- A pivot for one side of a hinged battery lid, which turns through 110°.
- Datum: outer face of the housing's wall, at an M6 thread.
- The lid's ear is 1.5 mm thick, stands 1 mm off the wall and has an 11.8 mm hole.
- An M6 button-head screw, its head 10.5 mm across, has to be fully tightened without gripping the ear.
- The ear must not slip off over the screw's head.
- Loads: the lid's weight and a careless hand; a few openings a day.
- It stands on the housing's outside, so it should add little to the width.
- Mud and rain. Two for each lid, 1,200 a year.

The screw must clamp something other than the lid. A shouldered bush takes the clamping force straight to the wall, and the ear turns on it.

The journal is 2.8 mm long: 1 mm of gap, 1.5 mm of ear and 0.3 mm of play. At 11.5 mm diameter it has 0.3 mm of play in the ear's hole, so paint and grit don't jam it. The bore is 6.6 mm for the M6 screw.

The screw's head is smaller than the hole in the ear and could not hold it. A flange 14 mm across does, with 1.1 mm of overlap all round. It is only 1 mm thick, to keep the width down.

All of this is round about one axis, so the bush is turned, drilled and parted from free-cutting bar in one setting, then tumbled and zinc-plated.

CAD program (CadQuery, mm):

```python
"""Lid bush."""

import cadquery as cq

SHEET = 1.5
LID_GAP = 1
CLEAR = {4: 4.5, 6: 6.6, 8: 9, 10: 11}


def shouldered_bush(bore, journal, length, flange, thick):
    """A pivot bush that a screw clamps; its journal stands on z = 0."""
    return (
        cq.Workplane("XY")
        .circle(journal / 2)
        .circle(bore / 2)
        .extrude(length)
        .union(
            cq.Workplane("XY", origin=(0, 0, length))
            .circle(flange / 2)
            .circle(bore / 2)
            .extrude(thick)
        )
    )


LID_BUSH_D, LID_BUSH_L, LID_BUSH_FLANGE = 11.5, LID_GAP + SHEET + 0.3, (14, 1)

result = shouldered_bush(CLEAR[6], LID_BUSH_D, LID_BUSH_L, *LID_BUSH_FLANGE)
```
